Each leg of a tripod swings on a lug between the two ears of a fork. This part is the hinge's axle, and the nut for a screw at each end.

Distances run from the rear ear's outer face:
- Rear ear: 0 to 5 mm, hole 11 mm. The part must be fixed here against turning.
- Washer: 5 to 6 mm, hole 8.2 mm.
- Lug: 6 to 20 mm, reamed 8 mm; it turns on the part.
- Friction bush: 20 to 25 mm, with an 8 mm hole that has two flats 7.03 mm apart. It slides along the part as it wears.
- Front ear: 21 to 26 mm, hole 11 mm. The bush slides in it and carries the part's front end.
- Disc springs press on the bush's outer face. The part must stay below that face.
- Screws: M5 x 8, with 0.8 mm unthreaded under the head. The rear head seats at 0, the front one at 26.6 mm.
- Clamping force 940 N; worst cross load from the lug 5.3 kN.
- Outdoor use; 6,000 a year.

The cross load wants a stout axle, and the lug's bore sets it at 7.97 mm, a running fit in 8 mm.

The rear 4.7 mm is knurled to 11.06 mm and pressed into the 11 mm ear, so the barrel cannot turn. The front 5 mm has two flats, 7 mm across, which hold the bush from turning but let it slide. The barrel ends at 24.5 mm, so the bush can wear 0.5 mm before the springs touch it.

M5 threads run 10 mm deep from each end. The rear one starts with a 5.2 mm counterbore, 1 mm deep, which swallows the screw's plain neck so that its head seats on the ear.

The weakest shear section, at the flats, has 27.8 mm²: 2,650 / 27.8 = 95 MPa. Bending is the weak spot: with the load spread evenly over the lug it reaches 2,650 × 7 / 46 = about 400 MPa, past the yield of annealed 303. That steel yields at about 240 MPa, so a barrel made of it may bend for good and bind the hinge. The barrel is therefore of 17-4 PH stainless, bought as bar aged to H1150, which yields at about 725 MPa, 1.8 times the stress. This doesn't count on the close fits to relieve the bending; a load test has to show whether they do.

It is turned from that bar, milled and passivated. The steel cuts more slowly than 303, but needs no heat treatment afterwards, so the fits stay as cut. A 0.7 mm lead helps it through the stack.

The model, in OpenSCAD:

```openscad
// Pivot barrel, of 17-4 PH stainless in condition H1150. Its knurled end keeps it from turning, so one key on the front screw sets the hinge.

$fn = 96;

M5 = [5, 0.8];
EDGE = 0.3;
PIVOT_D = 8;
EAR_HOLE = 11;
RUN = 0.03;
BARREL_D = PIVOT_D - RUN;
BARREL_L = 24.5;
BARREL_THREAD = 10;
BARREL_LEAD = 0.7;
KNURL_D = EAR_HOLE + 0.06;
KNURL_L = 4.7;
BARREL_NECK_D = 5.2;  // clears the plain neck of the rear screw, so that its head seats on the ear
BARREL_NECK = 1;
BUSH_L = 5;  // the bush slides on two flats of the barrel, so the lug can't turn it or the screw
BARREL_AF = 7;
eps = 0.01;

module knurl() {
    r = KNURL_D / 2;
    rotate_extrude()
        polygon([
            [0, 0], [r - EDGE, 0], [r, EDGE],
            [r, KNURL_L - EDGE], [r - EDGE, KNURL_L], [0, KNURL_L]
        ]);
}

module barrel() {
    r = BARREL_D / 2;
    rotate_extrude()
        polygon([
            [0, 0], [r, 0], [r, BARREL_L - BARREL_LEAD],
            [r - BARREL_LEAD, BARREL_L], [0, BARREL_L]
        ]);
}

module flats() {
    for (y = [-BARREL_AF, BARREL_AF])
        translate([0, y, BARREL_L - BUSH_L])
            linear_extrude(BUSH_L + eps)
                square(BARREL_AF, center = true);
}

module bore() {
    translate([0, 0, -eps])
        cylinder(d = M5[0] - M5[1], h = BARREL_L + 2 * eps);
    translate([0, 0, BARREL_L - BARREL_THREAD])
        cylinder(d = M5[0], h = BARREL_THREAD + eps);
    translate([0, 0, -eps])
        cylinder(d = M5[0], h = BARREL_THREAD + eps);
    translate([0, 0, -eps])
        cylinder(d = BARREL_NECK_D, h = BARREL_NECK + eps);
}

difference() {
    union() {
        barrel();
        knurl();
    }
    flats();
    bore();
}
```
